A lamp on the circuit board of a toy quadcopter has to show through the roof. Take the face of the boss inside the roof as datum, z up. A 4.6 mm round hole runs up from that face, through the roof, whose outside lies 2.2 mm above the face. Round its mouth the roof has a groove 5.5 mm across, whose floor lies 1.8 mm above the face. The boss is 6.2 mm across. The board lies 4.7 mm below the face, with the lamp on it. The lens is put in from inside and glued; it must not be pushed out through the roof or fall inward, and should end about level with the outside. It sees only light knocks. 300,000 a year.

Light has to pass and the roof takes knocks, so the lens is injection moulded polycarbonate. It is tinted grey.

The plug is 4.4 mm across, 0.1 mm clear of the hole on each side for glue. It stands 2.25 mm above the boss face, within 0.1 mm of the roof, and its top edge is rounded to 0.3 mm. A flange 5.8 mm across and 1.0 mm thick lies against the boss. It sets the height, keeps the lens from going out through the hole, gives the glue a second face, and takes the mould's gate where nobody sees it.

A solid plug would be over 3 mm thick and prone to sink marks. A drafted hollow from below leaves about 1 mm at the top and round the side.

CAD program (FreeCAD, mm):

```python
"""Lamp lens."""

import math

import FreeCAD as App
import Part
from FreeCAD import Vector

WALL = 1.0
DRAFT = 1
PLAY = 0.1  # on each side of a moulded running or glued fit
LEAD_IN = 0.3
CROWN_Z = 25
NOSE_RISE = 0.8
LAMP_D = 4.6
LAMP_SEAT_Z = 23.5


def lean(height, angle=DRAFT):
    return height * math.tan(math.radians(angle))


def top_edges(shape):
    return max(shape.Faces, key=lambda face: face.CenterOfMass.z).Edges


top = CROWN_Z + NOSE_RISE - 0.05 - LAMP_SEAT_Z
lens = Part.makeCylinder(LAMP_D / 2 - PLAY, top)
lens = lens.makeFillet(LEAD_IN, top_edges(lens))

base = Vector(0, 0, -WALL)
lens = lens.fuse(Part.makeCylinder(LAMP_D / 2 + 0.6, WALL, base)).removeSplitter()
lens = lens.cut(Part.makeCone(LAMP_D / 2 - PLAY - WALL, LAMP_D / 2 - PLAY - WALL - lean(top), top, base))

result = lens.removeSplitter()
Part.show(result)
```
